- Keeps a track wheel's bearings in place along a fixed axle.
- It fills the 32 mm between the bearing's inner ring and the steel cheek that supports the axle's end.
- The axle through it is 20 mm in diameter.
- The inner ring is 28.6 mm across outside, and the corners of its 20 mm bore are rounded by 1 to 1.5 mm. The ring around it turns and must not be touched. A circlip turning with the wheel leaves 42 mm free.
- An M10 bolt in the axle's end clamps cheek, spacer and inner rings with about 25 kN. It passes the cheek through an 11 mm hole at the rollers, and at the idler through a slot 10.5 mm wide that runs out past the spacer on both sides.
- The spacer stands still. Mud and water reach it.
- 3,000 a year.

This piece only carries clamp force, but its ends must be square or the bearing ring tilts. Turning from S235 bar and facing to 32 mm gives that.

The outside is 26 mm, inside the 28.6 mm of the standing ring, so nothing rubs. The bore is 20.5 mm and slides over the axle without locating on it. With a 0.5 mm chamfer outside, the end face runs from 20.5 to 25 mm, which is 161 mm². Not all of it bears. The rounded corner of the bearing's bore moves the start of contact out to 22 to 23 mm and leaves 111 to 75 mm², so 25 kN presses with 226 to 332 MPa. At the idler the cheek's slot leaves 112 mm², or 223 MPa. S235 takes about 490 MPa as pressure on a clamped face, so the ends hold. The wall between them has 201 mm² and carries 124 MPa, below the steel's yield of 235. A 22 mm ring with the same chamfer would end at 21 mm and miss the bearing's flat face. Zinc plating protects it from the wet.

The model, in FreeCAD:

```python
"""Axle spacer."""

import FreeCAD as App
import Part
from FreeCAD import Vector

LEAD_IN = 0.5
BEARING_BORE = 20
BEARING_W = 14
AXLE_COLLAR = 26
BEAM_W = 100
BEAM_T = 4
AXLE_L = BEAM_W - 2 * BEAM_T
SPACER_L = AXLE_L / 2 - BEARING_W
d = AXLE_COLLAR
bore = BEARING_BORE + 0.5
length = SPACER_L

ring = Part.makeCylinder(d / 2, length)
ring = ring.makeChamfer(LEAD_IN, [e for e in ring.Edges if isinstance(e.Curve, Part.Circle)])
ring = ring.cut(Part.makeCylinder(bore / 2, length + 2, Vector(0, 0, -1)))

result = ring
Part.show(result)
```
